- Links two crossed pivots of a thumb-measuring chain, 14 mm apart. Origin on the inner axis, which is z. The outer axis is parallel to y at x 14.
- Inner side: runs in a fork with a 3.6 mm slot, bush faces 3.4 apart, and a flat floor 4.0 mm from the axis. That fork and its encoder lid reach 4.5 mm from the axis in front and at the sides, and this part must swing clear of them. A 3 mm ground pin turns with this part. Travel is from in line to 90° one way, and must stop there.
- Outer side: carries a plate link 3.04 mm thick on a 3 mm pin. Two flanged bushes, 5 mm outside and 1.9 long, have their flanges' inner faces 7.2 apart. The link's stops need a flat at x 10.
- An encoder lid with a 7.4 mm bore sits on one outer cheek, 3.2 mm from the middle, with an M1.6 screw at x 7.8.
- Load: 30 N at the thumb's pad, 85 mm beyond the outer axis, with that joint on its stop.
- 200 a year, for both hands.

Only 14 mm separates two axes at right angles, which leaves no room for a joint between two pieces. The tongue and the fork are therefore milled from one block.

The inner slot holds the tongue to 3 mm. It narrows to 4.4 mm where it meets the fork, 5.4 mm from the pin, and the knock bends it there: 30 × (85 + 8.6) / 6.6 = 425 MPa. 7075-T6 yields at about 500, so the part holds with a small margin, and a softer grade would not.

Two shoulders on the tongue, a quarter turn apart, land on the inner fork's floor at the two ends of travel. The pin's hole is 0.02 mm under size, for the press fit.

The outer fork has a 3.6 mm slot and seats reamed to 5 mm with a small lead-in for the bushes. Rings 7.2 mm across stand on both cheeks and carry the bushes' flanges; one of them also centres the encoder lid. The part is alike above and below z = 0, so turned over it serves the other hand, with the lid on the same cheek.

The model, in FreeCAD:

```python
"""Opposition yoke."""

import math
import FreeCAD as App
import Part
from FreeCAD import Vector

PIN_PRESS = 0.02
LEAD_IN = 0.3
TONGUE, SLOT, CHEEK = 3, 3.6, 3.2
EYE_R, FLOOR = 4.5, 4
SPIGOT_D, SPIGOT_Z = 7.2, 3.6
NECK, NECK_X, TONGUE_R, SHOULDER = 2.2, 5.4, 3.7, (0.8, 3)
ROOT_PIN_D = 3
ROOT_SEAT = 5
LID_SCREW = 6.2
SMALL = 1.6
YOKE = 14
OPPOSITION = (-90, 0)


def polar(r, angle):
    return Vector(r * math.cos(math.radians(angle)), r * math.sin(math.radians(angle)), 0)


def span(x, y, z):
    """A block between two values on each axis."""
    return Part.makeBox(x[1] - x[0], y[1] - y[0], z[1] - z[0], Vector(x[0], y[0], z[0]))


def shoulders(travel, wide, nose):
    """Round a tongue whose neck points along +x: the two stop flats that meet the fork's floor, and the nose between them."""
    upper, lower = 180 - travel[1], 180 - travel[0]
    return [*(polar(FLOOR, upper) + polar(t, upper - 90) for t in wide[::-1]), polar(nose, (upper + lower) / 2), *(polar(FLOOR, lower) + polar(t, lower + 90) for t in wide)]


def tongue(travel, reach):
    a, b, nose, c, d = shoulders(travel, SHOULDER, TONGUE_R)
    sides = Part.makePolygon([c, d, Vector(NECK_X, -NECK, 0), Vector(reach, -NECK, 0), Vector(reach, NECK, 0), Vector(NECK_X, NECK, 0), a, b])
    outline = Part.Wire([*sides.Edges, Part.Arc(b, nose, c).toShape()])
    return Part.Face(outline)


def bore(d, half):
    """A reamed hole through a thickness of twice half, with a lead-in at each mouth."""
    points = [(0, -half), (d / 2 + LEAD_IN, -half), (d / 2, LEAD_IN - half), (d / 2, half - LEAD_IN), (d / 2 + LEAD_IN, half), (0, half), (0, -half)]
    profile = Part.Face(Part.makePolygon([Vector(x, 0, z) for x, z in points]))
    return profile.revolve(Vector(0, 0, 0), Vector(0, 0, 1), 360)


def fork(seat, root):
    top, bottom = Vector(0, EYE_R, -CHEEK), Vector(0, -EYE_R, -CHEEK)
    sides = Part.makePolygon([top, Vector(-root, EYE_R, -CHEEK), Vector(-root, -EYE_R, -CHEEK), bottom])
    eye = Part.Arc(bottom, Vector(EYE_R, 0, -CHEEK), top).toShape()
    part = Part.Face(Part.Wire([*sides.Edges, eye])).extrude(Vector(0, 0, 2 * CHEEK))
    part = part.fuse(Part.makeCylinder(SPIGOT_D / 2, 2 * SPIGOT_Z, Vector(0, 0, -SPIGOT_Z)))  # centres the lid
    part = part.removeSplitter()
    part = part.cut(span((-FLOOR, EYE_R + 1), (-EYE_R - 1, EYE_R + 1), (-SLOT / 2, SLOT / 2)))
    part = part.cut(bore(seat, SPIGOT_Z))
    return part.cut(Part.makeCylinder(SMALL / 2, 2 * CHEEK, Vector(-LID_SCREW, 0, -CHEEK)))


def make_yoke(travel):
    part = tongue(travel, NECK_X + 1).translated(Vector(0, 0, -TONGUE / 2)).extrude(Vector(0, 0, TONGUE))
    place = App.Placement(Vector(YOKE, 0, 0), App.Rotation(Vector(1, 0, 0), 90))
    part = part.fuse(fork(ROOT_SEAT, YOKE - NECK_X).transformed(place.toMatrix())).removeSplitter()
    return part.cut(bore(ROOT_PIN_D - PIN_PRESS, TONGUE / 2))


result = make_yoke(OPPOSITION)
Part.show(result)
```
